Four upright ball screws lift a robot's load table. Each turns in one double-row ball bearing, 15 x 35 x 15.9 mm, and this part holds that bearing on the base plate.

Heights are from the machined seat in the plate, which is 64 mm across with a 40 mm hole through its middle. Four M5 screws come up through the plate on a 54 mm circle. The bearing's lower face must be level with the seat. A 25 mm lock nut hangs just below it and is tightened from underneath with a socket, which needs a 34 mm passage. The plate's underside is 7 mm below the seat. Above, a belt pulley turns from 21 mm up; only its 21 mm hub reaches down to the bearing.

A leaning load can press one screw down with 3.6 kN and pull another up with 0.9 kN. The screws must stand parallel. 2,000 a year.

The bearing has to be held both ways, since a leaning load can lift a screw. Below its outer ring is a ledge, and above it a groove for a standard 35 mm circlip.

The ledge is only 2 mm thick, because the socket must come up the 34 mm passage to reach the lock nut. At 3.6 kN its root shears at 3,600 / (π × 34 × 2) = 17 MPa, which free-cutting steel carries easily.

Bearing bore, flange face and spigot are all turned. The 39.96 mm spigot reaches 6 mm down into the plate's hole, and so stays within the plate. It places the screw, while the flat face round it keeps the screw upright.

The body is 63 mm across and 20 mm high, which leaves 1 mm under the pulley. Four M5 threads go 11 mm deep from below, so no screw head takes up room near the belt.

CAD program (FreeCAD, mm):

```python
"""Jack housing."""

import math
import FreeCAD as App
import Part
from FreeCAD import Vector

BASE_Z = 22
BASE_T = 8
FLOOR = BASE_Z + BASE_T
PLAY = 0.04  # of the spigot in the plate's hole, on the diameter
SEAT_Z = FLOOR - 1  # the plate's seats for the four housings are faced and bored in one set-up after welding
HOUSING_Z, HOUSING_TOP, HOUSING_D, HOUSING_SPIGOT, HOUSING_CIRCLE = 23, 49, 63, 40, 27
SOCKET_ROOM, LEDGE_T = 34, 2  # the lock nut's socket spanner enters up to the ledge under the bearing
BEARING_Z = 29
BEARING_D = 35
BEARING_W = 15.9
PITCH = {3: 0.5, 4: 0.7, 5: 0.8, 6: 1, 8: 1.25, 10: 1.5}


def cos(degrees):
    return math.cos(math.radians(degrees))


def sin(degrees):
    return math.sin(math.radians(degrees))


def polar(radius, count, start=0):
    return [(radius * cos(start + 360 * k / count), radius * sin(start + 360 * k / count)) for k in range(count)]


HOUSING_SCREWS = polar(HOUSING_CIRCLE, 4, 45)


def turned(points):
    """A half section, given as (radius, height), revolved about z."""
    corners = [Vector(radius, 0, height) for radius, height in points]
    section = Part.Face(Part.makePolygon(corners + corners[:1]))
    return section.revolve(Vector(0, 0, 0), Vector(0, 0, 1), 360)


def tapped(size, depth, x, y):
    """A blind tapped hole going up from z = 0; the drill goes three pitches further."""
    return [
        Part.makeCylinder(size / 2, depth, Vector(x, y, 0)),
        Part.makeCylinder((size - PITCH[size]) / 2, depth + 3 * PITCH[size], Vector(x, y, 0)),
    ]


CLIP_Z, CLIP_D, CLIP_W = BEARING_Z + BEARING_W, 37, 1.6  # DIN 472 groove for 35 mm

r, spigot, bore, room = HOUSING_D / 2, (HOUSING_SPIGOT - PLAY) / 2, BEARING_D / 2, SOCKET_ROOM / 2
foot, seat, clip, top = [z - SEAT_Z for z in (HOUSING_Z, BEARING_Z, CLIP_Z, HOUSING_TOP)]
housing = turned([(room, foot), (spigot - 1, foot), (spigot, foot + 1), (spigot, 0), (r, 0), (r, top - 0.5), (r - 0.5, top), (bore + 0.5, top), (bore, top - 0.5),
                  (bore, clip + CLIP_W), (CLIP_D / 2, clip + CLIP_W), (CLIP_D / 2, clip), (bore, clip), (bore, seat), (bore - 2.5, seat), (bore - 2.5, seat - LEDGE_T), (room, seat - LEDGE_T)])
for x, y in HOUSING_SCREWS:
    for hole in tapped(5, 11, x, y):
        housing = housing.cut(hole)

result = housing
Part.show(result)
```
